At the back of a racing quadcopter's roof, a small bridge joins the two side rails and holds the video antenna upright. M3 screws fix it at x -37, y ±14 mm from the frame's centre. The antenna's SMA jack has a 6.35 mm thread, an 8 mm hexagon that bears from below and a 9 mm washer on top; it must stand on the centreline, behind the circuit board that ends at x -30. Antenna and jack weigh 13 g and press down with 1.3 N at full thrust. Yearly need: 3,000.

The jack decides the width and the load hardly matters. I rout the plate from 1.5 mm phenolic laminate. The jack's hole is 6.5 mm, at x -40.5, clear of the board in front.

Two arcs bound the middle, from x -46.5 to -35. That leaves 2.25 mm of plate in front of the hole and 2.75 mm behind, and the 9 mm washer sits fully on it. Across the hole 5 mm of material remains. With 1.3 N midway between screws 28 mm apart, the stress is about 5 MPa.

The wings on either side carry the 3.2 mm screw holes, and all outside corners are rounded to 1 mm. An antenna caught on a gate will load the plate far more, and may break it; the antenna, the jack's nut and two screws then come off to change it.

The model, in FreeCAD:

```python
"""Tail plate."""

import FreeCAD as App
import Part
from FreeCAD import Vector

PLATE_T = 1.5
PLATE_INNER_R = 1
M3_CLEAR = 3.2
POST_REAR = (-37, 14)
TAIL_PLATE = [(-42, 14), (-37, 19), (-33, 16.5), (-32.5, 9)]
TAIL_PLATE_FRONT, TAIL_PLATE_BACK = -35, -46.5
SMA_X = -40.5
SMA_HOLE = 6.5


def both_sides(*points):
    return [(x, side * y) for x, y in points for side in (1, -1)]


def bridge_outline(wing, first_apex, last_apex):
    """Two wings, joined at each end by an arc across the middle."""
    other = [Vector(x, -y, 0) for x, y in wing]
    wing = [Vector(x, y, 0) for x, y in wing]
    edges = Part.makePolygon(wing).Edges
    edges.append(Part.Arc(wing[-1], Vector(last_apex, 0, 0), other[-1]).toShape())
    edges += Part.makePolygon(other[::-1]).Edges
    edges.append(Part.Arc(other[0], Vector(first_apex, 0, 0), wing[0]).toShape())
    return Part.Face(Part.Wire(edges))


plate = bridge_outline(TAIL_PLATE, TAIL_PLATE_BACK, TAIL_PLATE_FRONT).extrude(Vector(0, 0, PLATE_T))

# Only the upright corner edges have their centre at half thickness
corners = [e for e in plate.Edges if abs(e.CenterOfMass.z - PLATE_T / 2) < 1e-4]
plate = plate.makeFillet(PLATE_INNER_R, corners)

holes = [Part.makeCylinder(M3_CLEAR / 2, PLATE_T + 2, Vector(x, y, -1)) for x, y in both_sides(POST_REAR)]
holes.append(Part.makeCylinder(SMA_HOLE / 2, PLATE_T + 2, Vector(SMA_X, 0, -1)))
for hole in holes:
    plate = plate.cut(hole)

result = plate
Part.show(result)
```
